This is the base of a turning camera head. Datum: pan axis, and the face that carries the pan gearing (z 0, up).

- Bearing hub below: 70 mm collar, top at −9, four M5 threads on a 56 circle. Flush with its top, a bearing's inner ring 36 mm across stands still. A fixed neck, 108 mm across, has its rim at −14.
- A 25 × 40 × 7 lip seal runs on a 25 mm sleeve at the axis.
- Worm block on top: worm axis at y 32.06; 3 mm dowels at (−35, 32.06) and (43, −5.5); M4 at (−35, 26.06), (−35, 38.06) and (43, 3). It takes 360 N along x.
- Light sensor: M3 at (−33, ±5). Slip-ring bracket: M4 at (±17, −39).
- Side cheeks: inner faces x ±72, M5 at y 0 and ±42, 4 mm dowels at y ±21, all at −6.
- Sheet skirts: inside faces y ±55.6, over 2 mm of squeezed foam; M4 at x ±55, rear.

The head also needs an M12 vent. 100 a year.

The gear mesh depends on the distance from hub to worm, so both must be located in one piece. I mill it from 6061-T6 plate.

It measures 144 × 107 × 12 mm: the cheeks' distance, the skirts' less the foam, and 2 mm clear of the neck. Underneath, a 70 H7 seat 3 mm deep centres the hub. On top, a 40 mm seat 7.5 mm deep takes the seal. A 1.5 mm lip with a 37 mm hole remains between them.

Reamed holes for two 3 mm dowels fix the worm block. Even if one takes all 360 N, it sees 360/7.1 = 51 MPa in shear, so the screws needn't hold the block by friction.

The edges carry the cheeks' M5 threads and dowel holes at mid-thickness, with 3.5 mm of metal on each side of the thread. Hub screws are sunk 5.5 mm below the gearing. The vent's thread is at (−59, 30), facing down, away from rain.

The part in CadQuery (millimetres):

```python
"""Head floor. Dowels locate both cheeks and the pan's worm block on it; its ends are bedded in flange sealant, and the head breathes through a membrane vent beside the neck. Here z = 0 is the floor's underside, 12 mm below the face that carries the gearing."""

import math
import cadquery as cq

PITCH = {3: 0.5, 4: 0.7, 5: 0.8, 6: 1, 8: 1.25, 12: 1.75}
THREAD_DEPTH = {3: 6, 4: 8, 5: 11, 8: 18}  # of blind holes
CLEAR = {3: 3.4, 4: 4.5, 5: 5.5, 6: 6.6, 8: 9}
COUNTERBORE = {3: (6.5, 3.5), 4: (8, 4.5), 5: (10, 5.5), 6: (11, 6.5)}  # across, deep
BEARING = {"6004": (20, 42, 12), "6804": (20, 32, 7), "698": (8, 19, 6), "32004": (20, 42, 15)}
DOWEL_TIGHT = 0.02
DOWEL_DEPTH = 6
HEAD_SQUEEZED = 2
PAN_BEARINGS = (26, 55)
PAN_HUB_D = 70
PAN_HUB_PCD = 56
PAN_PASSAGE = 37
PAN_HUB_TOP = PAN_BEARINGS[1] + BEARING["32004"][2]
NECK_Z, HEAD_FLOOR_T = 67, 12
UPPER_SEAL = (25, 40, 7)
DRUM_VENT_AT = (-59, 30)
HOOD_SCREW_X = 17
BRACKET_SCREW_Y = -39
MODULE = 1
TEETH = 50
WORM_D = 14
LEAD_ANGLE = math.degrees(math.asin(MODULE / WORM_D))
WORM_LEAD = math.pi * MODULE / math.cos(math.radians(LEAD_ANGLE))
WHEEL_D = TEETH * WORM_LEAD / math.pi
WORM_Y = (WHEEL_D + WORM_D) / 2
BLOCK_HEEL = -41
BLOCK_EAR_X = 49
BLOCK_SCREWS = [(BLOCK_HEEL + 6, WORM_Y - 6), (BLOCK_HEEL + 6, WORM_Y + 6), (BLOCK_EAR_X - 6, 3)]
BLOCK_DOWELS = [(BLOCK_HEEL + 6, WORM_Y), (BLOCK_EAR_X - 6, -5.5)]
FORK_SCREWS = [(-33, -5), (-33, 5)]
DRUM_D, DRUM_HALF, HOOD_T, HOOD_FLARE, HOOD_FLAT = 150, 84, 3, 35, 4
CHEEK_T = 12
CHEEK_X = DRUM_HALF - CHEEK_T
NECK_HALF = ((DRUM_D / 2 + HOOD_T) * math.cos(math.radians(HOOD_FLARE)) - HOOD_FLAT * math.sin(math.radians(HOOD_FLARE)) - HOOD_T)
FLOOR_SCREWS_Y = (-42, 0, 42)
FLOOR_DOWELS_Y = (-21, 21)


def drill(body, face, points, d, depth):
    """Holes into the body from a face, whose workplane looks outward."""
    return body.copyWorkplane(face).pushPoints(points).hole(d, depth)


def tap(body, face, points, d):
    """A blind thread at its major diameter, and the core hole that goes on past it."""
    depth = THREAD_DEPTH[d]
    body = drill(body, face, points, d, depth)
    return drill(body, face, points, round(d - PITCH[d], 1), depth + 2 * PITCH[d])


def dowel_hole(body, face, points, d, depth, fit=-DOWEL_TIGHT):
    """A blind reamed hole, and the drilled one that goes on past it."""
    body = drill(body, face, points, d + fit, depth)
    return drill(body, face, points, d - 0.2, depth + 1)


def pointed_hole(body, face, points, d, depth):
    """A blind hole that is reamed down to a twist drill's point."""
    point = cq.Solid.makeCone(d / 2, 0, 0.3 * d, cq.Vector(0, 0, -depth), cq.Vector(0, 0, -1))
    body = drill(body, face, points, d, depth)
    return body.pushPoints(points).cutEach(lambda loc: point.moved(loc), True)


def gearbox_holes(body, face):
    """Threads and dowel holes for a worm block, and threads for its home sensor, in a face."""
    body = tap(body, face, BLOCK_SCREWS, 4)
    body = dowel_hole(body, face, BLOCK_DOWELS, 3, DOWEL_DEPTH)
    return tap(body, face, FORK_SCREWS, 3)


FLOOR_HALF = NECK_HALF - HOOD_T - HEAD_SQUEEZED
UPPER_SEAT = (UPPER_SEAL[1], UPPER_SEAL[2] + 0.5)
HUB_SEAT = (PAN_HUB_D, PAN_HUB_TOP - NECK_Z)  # H7: it holds the centre distance of the pan's worm
BRACKET_SCREWS = [(HOOD_SCREW_X, BRACKET_SCREW_Y), (-HOOD_SCREW_X, BRACKET_SCREW_Y)]
BACK_SCREWS = [(-55, 0), (55, 0)]

underside = cq.Workplane(cq.Plane((0, 0, 0), (1, 0, 0), (0, 0, -1)))
top = cq.Workplane("XY", origin=(0, 0, HEAD_FLOOR_T))
back = cq.Workplane(cq.Plane((0, FLOOR_HALF, HEAD_FLOOR_T / 2), (1, 0, 0), (0, 1, 0)))

floor = cq.Workplane("XY").box(2 * CHEEK_X, 2 * FLOOR_HALF, HEAD_FLOOR_T, centered=(True, True, False))
floor = drill(floor, underside, [(0, 0)], *HUB_SEAT)
floor = drill(floor, top, [(0, 0)], PAN_PASSAGE, HEAD_FLOOR_T)
floor = drill(floor, top, [(0, 0)], *UPPER_SEAT)
floor = drill(floor, top, [DRUM_VENT_AT], 12, HEAD_FLOOR_T)  # M12 x 1.5
floor = (
    floor.copyWorkplane(top)
    .polarArray(PAN_HUB_PCD / 2, 45, 360, 4)
    .cboreHole(CLEAR[5], *COUNTERBORE[5], HEAD_FLOOR_T)
)
floor = gearbox_holes(floor, top)
floor = tap(floor, top, BRACKET_SCREWS, 4)
for s in (1, -1):
    end = cq.Workplane(cq.Plane((s * CHEEK_X, 0, HEAD_FLOOR_T / 2), (0, 1, 0), (s, 0, 0)))
    floor = tap(floor, end, [(y, 0) for y in FLOOR_SCREWS_Y], 5)
    floor = pointed_hole(floor, end, [(y, 0) for y in FLOOR_DOWELS_Y], 4 - DOWEL_TIGHT, DOWEL_DEPTH)
floor = tap(floor, back, BACK_SCREWS, 4)

result = floor
```
